Design the piston for a small double-acting cylinder, 1,200 a year, on dry air at up to 8 bar and 5 to 80 °C. Heights are from the gripper's mounting face.

The chamber runs from 9 to 23, and the piston must travel 4 mm between those faces. The bore is 45 mm down to height 13.3, then widens to 46.5. Air enters through 2 mm holes centred at 10 and 21.8; the seal must not rub over either.

The steel rod is 11.97 mm in diameter and guides the piston. With the piston up, its flat end is at height 20. It has an M5 thread for a cap screw with a head 8.5 across and 5 high. The lower face of the chamber has a recess 12 across and 2.5 deep for that head.

Supplied rings: seal 41 × 2, joint seal 5.5 × 1.5, and a split magnet 44 × 39 × 2. Thrust is 1,182 N down, 1,272 N up.

A 14 mm chamber less 4 mm of travel leaves a piston 10 mm long. It is turned from 6061-T6 with its grooves and rod seat in one chucking, which keeps them concentric, and then anodised.

The rod does the guiding, so the rim is 44.7 mm and stays off the bore. Raised faces, 20 mm across and 1 mm high, make the stops and leave room for air at the rim.

The seal groove is 41.5 mm in diameter and squeezes the ring by 12%. It lies 5.1 to 7.7 mm above the underside. At the top it ends at height 20.7, just below the upper air hole; at the bottom it starts at 14.1, still in the 45 mm bore. The magnet sits below it.

The rod enters a seat 3 mm deep. A small gland beneath takes the joint seal, which stops air leaking past the screw. The screw's head is sunk 3 mm, so only 2 mm enters the recess below.

The part in CadQuery (millimetres):

```python
"""Piston. z = 0 is its underside, which is at height 13 with the piston up and at 9 with it down."""

import cadquery as cq

LEAD_IN = 0.3
STROKE = 4
BORE_D, BORE_TOP = 45, 23
ROD_BORE_D = 12
END_TOP = 9
PISTON_D = BORE_D - 0.3  # clear of the bore: the rod guides it
PISTON_H = BORE_TOP - END_TOP - STROKE
STOP_D, STOP_H = 20, 1
SEAL_GROOVE_D, SEAL_GROOVE_Z, SEAL_GROOVE_W = 41.5, 5.1, 2.6  # 12% squeeze
MAGNET_ID = 39
MAGNET_GROOVE_Z, MAGNET_GROOVE_W = 1.9, 2.2
ROD_SEAT_DEPTH = 3
GLAND_D, GLAND_DEPTH = 8.6, 1.15
PISTON_HOLE_D, PISTON_CBORE_D, PISTON_CBORE_DEPTH = 5.5, 9.5, 3

r, rim_top, seat_z = PISTON_D / 2, PISTON_H - STOP_H, PISTON_H - ROD_SEAT_DEPTH
piston = (
    cq.Workplane("XZ")
    .polyline([
        (PISTON_CBORE_D / 2, 0), (STOP_D / 2, 0), (STOP_D / 2, STOP_H), (r - LEAD_IN, STOP_H), (r, STOP_H + LEAD_IN),
        (r, rim_top - LEAD_IN), (r - LEAD_IN, rim_top), (STOP_D / 2, rim_top), (STOP_D / 2, PISTON_H),
        (ROD_BORE_D / 2 + LEAD_IN, PISTON_H), (ROD_BORE_D / 2, PISTON_H - LEAD_IN), (ROD_BORE_D / 2, seat_z),
        (GLAND_D / 2, seat_z), (GLAND_D / 2, seat_z - GLAND_DEPTH), (PISTON_HOLE_D / 2, seat_z - GLAND_DEPTH),
        (PISTON_HOLE_D / 2, PISTON_CBORE_DEPTH), (PISTON_CBORE_D / 2, PISTON_CBORE_DEPTH),
    ])
    .close()
    .revolve(360, (0, 0, 0), (0, 1, 0))
)

# grooves for the seal and the magnet
for d, z, width in ((SEAL_GROOVE_D, SEAL_GROOVE_Z, SEAL_GROOVE_W), (MAGNET_ID, MAGNET_GROOVE_Z, MAGNET_GROOVE_W)):
    piston = piston.cut(cq.Workplane("XY", origin=(0, 0, z)).circle(PISTON_D).circle(d / 2).extrude(width))

result = piston
```
